Where a robot's wrist joint turns, a narrow gap is left between the fixed housing and the turning flange, and a rubber lip seal lies just behind it. This piece fills the gap and shields the seal from dirt and splashes. The gap is 2.7 mm wide along the axis; its floor is a turning track 72 mm across, and both neighbours are 83 mm across on the outside. The flange turns at up to 220°/s, both ways, at 0 to 50 °C. No load passes through the piece, and it must not brake the joint or scratch the track. With three joints of this size in each robot, 1,500 are needed a year.

The ring must touch hard aluminium now and then without harm, so I use acetal: it slides dry and is softer than the track. At this size a flat ring is enough, and a laser cuts it from 2 mm sheet with no mould.

It floats, and nothing fastens it. In the 2.7 mm gap a 2 mm ring leaves 0.35 mm on each side, so it can't be clamped between the faces. The bore is 72.8 mm, 0.4 mm clear of the track all round.

Outside it measures 82.6 mm, 0.2 mm under its neighbours' edges when centred. Pushed fully to one side it stands about 0.2 mm proud, which I accept for the free play.

It is a shield, not a seal: water can pass it, and the lip behind does the sealing.

The part in CadQuery (millimetres):

```python
"""Small glide ring."""

import cadquery as cq

GLIDE, GLIDE_PLAY = 2, 0.4  # the glide ring floats between the output flange's lip and the housing's rim, and shields the lip seal behind it
SEAL_SECTION = 8


class SMALL:  # J4 and J5; J6 takes the same glide ring
    neck = 41.5
    gear_d = 80


def plain_ring(bore, outside, bottom, top):
    return cq.Workplane("XY").workplane(offset=bottom).circle(outside / 2).circle(bore / 2).extrude(top - bottom)


def seal_track(s):
    """The diameter of the output flange that the housing's lip seal runs on."""
    return s.gear_d - SEAL_SECTION


s = SMALL

result = plain_ring(seal_track(s) + 2 * GLIDE_PLAY, 2 * s.neck - GLIDE_PLAY, 0, GLIDE)
```
